- Long side wall of the sump under an oil mist collector's filter bays. It keeps air out and oil in. Two per collector, 160 a year.
- Datum: x from mid-length, y from the centre plane, z from the hall floor.
- End frames: webs' inner faces at x = ±1,195; legs' inner faces at y = 357, reaching in to x = ±1,137; inside fold radius 5.
- The bays stand on a 50 mm wide sponge band at z = 1,056. M8 bolts rise into them at y = 334, x = 0, ±265, ±535, ±800 and ±1,065, and may be 1.5 mm out.
- A ledge 6 thick fills the top from x = 1,155 to 1,195 at each end.
- The 3 mm oil floor meets the inner face. Its top falls from z = 636 at the ends to 560 in the middle.
- Stiffening knees stand inside at x = ±400.
- On the rear wall, a truss laps the outer face up to z = 608.
- Suction reaches 5 kPa.

The wall has to hold 5 kPa, seal to the floor and give the bays a flat seat. I cut it from 3 mm S235 and fold the seat from the same sheet, so no seam runs along the sump's long upper edge. It is painted with the sump.

Taken as an upright strip from floor to flange, 493 mm, the sheet sees 0.005 x 493² / 8 / 1.5 = 101 N/mm².

The flange reaches 48 mm in from the outer face and backs the sponge. Its nine 11 mm holes give an M8 bolt 1.5 mm each way. It is cut away for the last 35 mm at each end, where the ledges lie.

The wall is 2,380 mm long. That leaves 5 mm at each web, so its corners clear the frames' inside radius. It ends at z = 550, 7 mm below the floor's lowest underside, so the floor meets sheet along its whole length, and the truss has 58 mm of lap.

The part in CadQuery (millimetres):

```python
"""Sump wall. Its outer face is y = 0 and its top z = 0, 1,056 above the hall floor; the flange turns inward, and ends at the ledges."""

import cadquery as cq

SHEET = 3
PLATE = 5
BAY_W, DEPTH = 800, 724
LENGTH = 3 * BAY_W
BAYS = (-BAY_W, 0, BAY_W)
END, SIDE = LENGTH / 2, DEPTH / 2
SUMP_TOP = 1056
IN_Y = SIDE - SHEET
RIM_W, RIM_PITCH, RIM_HOLE = 50, 265, 11  # the wide holes take up what the welding leaves
RIM_Y = IN_Y - RIM_W / 2
RIM_XS = [x + k * RIM_PITCH for x in BAYS for k in (-1, 0, 1)]
SKIRT_Z = 550
SUMP_X, SUMP_Y = END - PLATE, SIDE - PLATE
LEDGE_W = 40
LEDGE_T = 2 * SHEET

flange = SUMP_Y - IN_Y + RIM_W
bottom = SKIRT_Z - SUMP_TOP

wall = (
    cq.Workplane("YZ")
    .polyline([(flange, 0), (0, 0), (0, bottom), (SHEET, bottom), (SHEET, -SHEET), (flange, -SHEET)])
    .close()
    .extrude(SUMP_X - PLATE, both=True)
    .edges(cq.selectors.NearestToPointSelector((0, 0, 0)))
    .fillet(2 * SHEET)
    .edges(cq.selectors.NearestToPointSelector((0, SHEET, -SHEET)))
    .fillet(SHEET)
)

ledges = (
    cq.Workplane("XY")
    .rarray(2 * SUMP_X - LEDGE_W, 1, 2, 1)
    .rect(LEDGE_W, 2 * RIM_W)
    .extrude(LEDGE_T, both=True)
)

result = (
    wall.cut(ledges)
    .copyWorkplane(cq.Workplane("XY"))
    .pushPoints([(x, SUMP_Y - RIM_Y) for x in RIM_XS])
    .hole(RIM_HOLE)
)
```
